Please design the door that closes the battery bay in the back of a toy robot. A child must not open it without a tool, and its screw must not get lost.

Datum: x from the middle, y rearward from the wheel axis, z up from the floor, in mm. The opening runs across the whole back. Its edge goes from y 42.5, z 33.5 to y 39.3, z 79 and is open at the top. The door continues the body's skin, which lies at about y 54 at z 36 and y 51 at z 62.

Three AAA cells, up to 10.5 across, lie along x on a floor at y 33.5, at z 40.4, 51.2 and 62; the door keeps them down. The shell has an M2 brass insert with its face at x 0, y 40.2, z 70.8. Its sill, 1.3 thick, has two slots at x ±12, 6.3 wide at their rear edges, which lie at y 52.5. The screw is an M2x8 with a head 3.8 across and, under it, a neck 1.5 across and 4.7 long. We need 200,000 a year.

The door has to match the shell in colour and curve, so it is moulded in the same ABS, with a 1.3 mm wall and a 0.15 mm gap at the seam. Along the sill the gap widens to about 0.4 mm at the skin, because the door's edge and the sill are drafted opposite ways.

Two tongues, 5.8 mm wide and 1.2 mm thick, drop 2.2 mm through the slots. They hold the lower edge, so one screw at the top is enough.

The screw's head sits in a well, at y 44.9. The hole under it is only 1.7 mm: a necked M2 screw is driven through once, and after that its thread cannot slip back out. Behind the hole the bore opens to more than 2.3 mm, which gives the loosened thread room.

Two ribs at x ±12 reach in to y 44.15. The thickest cell ends at y 44.0, so it is held with 0.15 mm to spare and never keeps the door from closing.

CAD program (CadQuery, mm):

```python
"""Battery door."""

import math
import cadquery as cq
from cadquery import Edge, Solid, Vector, Wire

WALL = 1.3
DRAFT = 0.6
SLOPE = math.tan(math.radians(DRAFT))
CORNER_R, ROOT_R = 0.6, 0.4  # inside corners between walls, and the roots of ribs and bosses
SEAM_GAP = 0.15
FAR = 90  # a cutter's reach past the piece
CLEAR_D = 2.3
WELL_D, TUBE_D = 4.4, 6.6
FLANK = [(10, 37, 53.3), (36, 38, 55), (62, 37, 51.8)]
SHOULDER = [FLANK[-1], (82, 31, 45)]
BACK_SWEEP, BACK_CORNER_R = 3.3, 11
CROWN_X = 42
DECK = [(0, 78.7, 3.2), (20, 78.2, 3.2), (34, 77.6, 3.2), (43, 76.1, 3.8), (50, 72, 5), (57, 63, 5)]
SEAM_Y = 20
SEAM = [(3.4, 0), (3.4, 50), (5, 53), (SEAM_Y, 63), (SEAM_Y, 100)]  # y, z: between front and rear shell
CELL_D = 10.3
CELL_PITCH = 10.8
BAY_Y = 33.5
BAY_Z = 35
CELL_Y = BAY_Y + CELL_D / 2 + 0.05
CELL_ZS = [BAY_Z + (k + 0.5) * CELL_PITCH for k in range(3)]
DOOR_EDGE = [(42.5, 33.5), (39.3, 79)]  # y, z
DOOR_SCREW = (40.2, 70.8)  # y of the joint face, z
DOOR_NECK_L = 4.7
DOOR_HOLE_D = 1.7
DOOR_TONGUE_X, DOOR_TONGUE_Y, DOOR_TONGUE_W, DOOR_TONGUE_DROP = 12, 52.4, 6, 2.2


def both(half):
    """A whole outline from its +x half."""
    return [*half, *[(-p[0], *p[1:]) for p in reversed(half) if p[0]]]


def corners(points):
    """Each corner of an outline, with the directions to its neighbours and its radius."""
    for k, p in enumerate(points):
        here, before, after = (Vector(*q[:2]) for q in (p, points[k - 1], points[(k + 1) % len(points)]))
        yield here, (before - here).normalized(), (after - here).normalized(), p[2] if len(p) > 2 else 0


def inset(points, by):
    """An outline moved inward, its radii following."""
    hand = math.copysign(1, sum(a[0] * b[1] - a[1] * b[0] for a, b in zip(points, [*points[1:], points[0]])))
    moved = []
    for here, back, on, r in corners(points):
        first, second = Vector(back.y, -back.x) * hand, Vector(-on.y, on.x) * hand
        there = here + (first + second) * (by / (1 + first.dot(second)))
        moved.append((there.x, there.y, r and max(r - math.copysign(1, on.cross(back).z * hand) * by, 0.5)))
    return moved


def outline(points, z):
    """A closed outline of lines and corner arcs at a height."""
    up = Vector(0, 0, z)
    bends = []
    for here, back, on, r in corners(points):
        if r:
            half = back.getAngle(on) / 2
            reach = r / math.tan(half)
            middle = here + (back + on).normalized() * (r / math.sin(half) - r)
            bends.append([here + back * reach + up, middle + up, here + on * reach + up])
        else:
            bends.append([here + up])
    edges = []
    for bend, following in zip(bends, [*bends[1:], bends[0]]):
        if len(bend) > 1:
            edges.append(Edge.makeThreePointArc(*bend))
        edges.append(Edge.makeLine(bend[-1], following[0]))
    return Wire.assembleEdges(edges)


def across(points, reach=FAR):
    """A side outline (y, z) drawn across the whole width."""
    return cq.Workplane("YZ").polyline([p[:2] for p in points]).close().extrude(reach, both=True)


def pair(x0, x1, z0, z1, start, end, draft=DRAFT):
    """A block from start forward to end, narrowing by the draft, and its mirror image on the other side."""
    return (
        cq.Workplane("XZ", origin=((x0 + x1) / 2, start, (z0 + z1) / 2))
        .rect(x1 - x0, z1 - z0)
        .extrude(start - end, taper=draft)
        .mirror("YZ", union=True)
    )


def rod(d, start, end, draft=DRAFT):
    """A round boss or pocket on the screw's axis, d across at start, narrowing by the draft."""
    length = abs(end - start)
    place = Vector(0, start, DOOR_SCREW[1]), Vector(0, math.copysign(1, end - start), 0)
    if not draft:
        return Solid.makeCylinder(d / 2, length, *place)
    return Solid.makeCone(d / 2, d / 2 - length * math.tan(math.radians(draft)), length, *place)


def creases(body, hollow, where):
    """The sharp inside (hollow) or outside edges of a solid, as far as their middles lie in the place given."""
    solid, found = body.solids().val(), []
    sides = [(face, face.Edges()) for face in solid.Faces()]
    for edge in solid.Edges():
        at = edge.positionAt(0.5)
        if not where(at):
            continue
        meeting = [face for face, edges in sides if any(edge.isSame(e) for e in edges)]
        if len(meeting) == 2:
            one, other = (face.normalAt(at).normalized() for face in meeting)
            if one.dot(other) < 0.8 and solid.isInside(at + (one - other) * 0.02) == hollow:
                found.append(edge)
    return found


def rear_plan(half, back):
    return both([(0, back, 150), (half - BACK_SWEEP, back - BACK_SWEEP, BACK_CORNER_R), (half - 0.35, 26, 60), (half + 0.05, 0)])


def walls(rows, wall, ruled=False):
    return Solid.makeLoft([outline(inset(rear_plan(half, back), wall), z) for z, half, back in rows], ruled)


def crowned(line, wall):
    """All that lies under a top line, crowned from side to side."""
    sections = []
    for x in (-CROWN_X, 0, CROWN_X):
        curve = [Vector(x, y, z - drop * abs(x) / CROWN_X) for y, z, drop in line]
        ways = [(curve[min(k + 1, len(curve) - 1)] - curve[max(k - 1, 0)]).normalized() for k in range(len(curve))]
        curve = [p + Vector(0, way.z, -way.y) * wall for p, way in zip(curve, ways)]
        steps = [sum(math.dist(a[:2], b[:2]) for a, b in zip(line[:k], line[1:])) for k in range(len(line))]
        foot = [curve[-1], Vector(x, curve[-1].y, 0), Vector(x, curve[0].y - 3, 0), curve[0]]
        sections.append(Wire.assembleEdges([Edge.makeSpline(curve, parameters=steps), *(Edge.makeLine(a, b) for a, b in zip(foot, foot[1:]))]))
    return Solid.makeLoft(sections)


def hull(wall=0):
    """The rear of the body as a solid, less a wall."""
    return (
        cq.Workplane(obj=walls(FLANK, wall))
        .union(walls(SHOULDER, wall, True))
        .intersect(crowned(DECK, wall))
    )


def hull_room():
    """The room inside it, with the corner between top and sides rounded."""
    room = hull(WALL)
    return room.newObject(creases(room, False, lambda at: at.z > 40 and at.y > SEAM[0][0])).fillet(CORNER_R)


def door_room(grow=0):
    """What the battery door takes of the back."""
    (y0, z0), (y1, z1) = DOOR_EDGE
    return across(inset([(y0, z0), (y1, z1), (y1, 100), (70, 100), (70, z0 - (70 - y0) * SLOPE)], -grow))


def over_door_sill():
    ledge_y, ledge_z = DOOR_EDGE[0]
    return across([(30, ledge_z + SEAM_GAP - (ledge_y - 30) * SLOPE), (70, ledge_z + SEAM_GAP + (70 - ledge_y) * SLOPE), (70, 100), (30, 100)])


door_y = DOOR_SCREW[0]
ledge_z = DOOR_EDGE[0][1]
x0, x1 = DOOR_TONGUE_X - DOOR_TONGUE_W / 2, DOOR_TONGUE_X + DOOR_TONGUE_W / 2
seat = door_y + DOOR_NECK_L  # of the screw's head

# screw well, ribs that keep the cells in, roots of the tongues
inside = (
    cq.Workplane(obj=rod(TUBE_D + 0.1, 52, seat - WALL))
    .union(rod(CLEAR_D + 2 * WALL, seat, door_y))
    .union(pair(DOOR_TONGUE_X - 0.7, DOOR_TONGUE_X + 0.7, CELL_ZS[0] - 2, CELL_ZS[2] + 2, 56, CELL_Y + CELL_D / 2 + 0.3))
    .union(pair(x0, x1, ledge_z - 1, ledge_z + 2.2, 56, DOOR_TONGUE_Y - 1.2))
)

door = (
    hull()
    .cut(hull_room())
    .intersect(door_room(-SEAM_GAP))
    .union(inside.intersect(hull(WALL / 2)))
)
# the ribs' roots
roots = creases(door, True, lambda at: abs(abs(at.x) - DOOR_TONGUE_X) < 1 and CELL_ZS[0] - 3 < at.z < CELL_ZS[2] + 3)
door = (
    door.newObject(roots)
    .fillet(ROOT_R)
    .intersect(over_door_sill())
    .union(pair(x0 + 0.1, x1 - 0.1, ledge_z - DOOR_TONGUE_DROP, ledge_z + 2, DOOR_TONGUE_Y, DOOR_TONGUE_Y - 1.2, 0))
    .cut(rod(WELL_D, seat, 60, -DRAFT))
    .cut(rod(CLEAR_D, seat - WALL, door_y - 1, -DRAFT))
    .cut(rod(DOOR_HOLE_D, seat - WALL, seat, 0))
)

result = door
```
